- Drives the first roll of a painting robot's wrist, at the front end of a long tubular shaft.
- Datum: front face of the bearing carrier.
- Meshes with an internal gear of 106 teeth, module 1, whose axis is 40 mm away; its teeth lie 1 to 14 mm ahead of the datum.
- Another wheel turns 14 mm ahead of the datum and must not be touched.
- Runs directly in two needle bearings for a 22 mm shaft, 0 to 16 and 28 to 44 mm behind the datum.
- The drive tube is 20 mm outside. It starts 48 mm behind the datum, with a 14 mm bore 26 mm deep, chamfered 0.6 mm at its mouth, and a 5 mm cross hole 61 mm behind the datum.
- Torque on the internal gear: 60 N·m continuous, 88 N·m peak. Pinion speed up to 250 rpm.
- Runs in grease. 300 a year.

A centre distance of 40 mm to 106 internal teeth of module 1 leaves 26 teeth for the pinion. At the peak it carries 88 × 26/106 = 21.6 N·m, a tooth force of 1.7 kN. The needles also run straight on the shaft, so I choose 16MnCr5, case-hardened, with the journal ground.

The teeth are 12 mm long and end 13 mm ahead of the carrier, 1 mm short of the next wheel. Their root circle is 23.5 mm, above the 22 mm journal, so the hob runs out freely without a neck.

At the rear a ground stub of 14.03 mm, 24 mm long, presses into the tube. A 5 mm cross hole takes a pin, so the torque does not rest on the press fit alone. The hole is drilled before hardening.

The model leaves the inside corners at both ends of the journal sharp, and they could crack in the quench. Each must get a radius of 0.5 mm: in front it ends 0.5 mm short of the bearing, and at the stub it fits under the 0.6 mm chamfer of the tube.

The model, in FreeCAD:

```python
"""Pinion 4, for the wrist's first roll. The carrier's front face is at z = 128, and z points back toward the drive tube."""

import math
import FreeCAD as App
import Part
from FreeCAD import Vector


def polar(radius, angle):
    return Vector(radius * math.cos(math.radians(angle)), radius * math.sin(math.radians(angle)), 0)


Z = Vector(0, 0, 1)
SHAFT_D = 20
SHAFT_FROM = 176
STUB_D = 14
STUB_SEAT = 26
CROSS_PIN = 5
WRIST_MODULE = 1
PINION_TEETH = 26
PINION_FACE = (115, 127)
JOURNAL = 22
SPUR_BACKLASH = 0.05
SHRINK = 0.03
EDGE = 0.5


def spun(points):
    """The solid that a closed (radius, z) profile sweeps about z."""
    corners = [Vector(r, 0, z) for r, z in points]
    return Part.Face(Part.makePolygon(corners + corners[:1])).revolve(Vector(0, 0, 0), Z, 360)


def half_tooth(module, teeth, radius, backlash):
    """Half the angle, in degrees, that a 20 degree involute tooth takes at a radius."""
    pitch = module * teeth / 2
    pressure = math.acos(min(1, pitch * math.cos(math.radians(20)) / radius))
    return math.degrees((math.pi * module / 2 - backlash) / (2 * pitch) + math.tan(math.radians(20)) - math.radians(20) - math.tan(pressure) + pressure)


def spur_flanks(module, teeth, addendum=1.25, dedendum=1.25, backlash=SPUR_BACKLASH):
    """The flanks of a spur gear in turn round it, three points each, with a tooth on +x."""
    pitch = module * teeth / 2
    radii = (max(pitch - dedendum * module, pitch * math.cos(math.radians(20))), pitch, pitch + addendum * module)
    return [[polar(r, 360 * k / teeth + side * half_tooth(module, teeth, r, backlash)) for r in radii[::-side]] for k in range(teeth) for side in (-1, 1)]


def spur_gaps(module, teeth, z0, z1, backlash=SPUR_BACKLASH):
    """The gaps between the teeth of a spur gear."""
    flanks, root, gaps = spur_flanks(module, teeth, backlash=backlash), module * (teeth / 2 - 1.25), []
    for falling, rising in zip(flanks[1::2], flanks[2::2] + flanks[:1]):
        floor = [falling[2], falling[2] * (root / falling[2].Length), rising[0] * (root / rising[0].Length), rising[0]]
        edges = [Part.Arc(*falling).toShape(),
                 *(Part.LineSegment(a, b).toShape() for a, b in zip(floor, floor[1:]) if (b - a).Length > 1e-6),
                 Part.Arc(*rising).toShape(),
                 Part.LineSegment(rising[2], falling[0]).toShape()]
        gap = Part.Face(Part.Wire(edges)).extrude(Z * (z1 - z0))
        gaps.append(gap.translated(Z * z0))
    return gaps


z0, z1 = PINION_FACE
tip = PINION_TEETH * WRIST_MODULE / 2 + WRIST_MODULE
journal = JOURNAL / 2
stub = (STUB_D + SHRINK) / 2
end = SHAFT_FROM + STUB_SEAT - 2

pinion = spun([
    (0, z0), (tip - EDGE, z0), (tip, z0 + EDGE),
    (tip, z1 - EDGE), (tip - EDGE, z1), (journal, z1),
    (journal, SHAFT_FROM - EDGE), (journal - EDGE, SHAFT_FROM), (stub, SHAFT_FROM),
    (stub, end - EDGE), (stub - EDGE, end), (0, end),
])
# The seam of the round faces goes in a gap, so that it splits no tooth
pinion.rotate(Vector(0, 0, 0), Z, 180 / PINION_TEETH)
pinion = pinion.cut(spur_gaps(WRIST_MODULE, PINION_TEETH, *PINION_FACE))
pinion = pinion.cut(Part.makeCylinder(CROSS_PIN / 2, SHAFT_D, Vector(-SHAFT_D / 2, 0, SHAFT_FROM + STUB_SEAT / 2), Vector(1, 0, 0)))

result = pinion
Part.show(result)
```
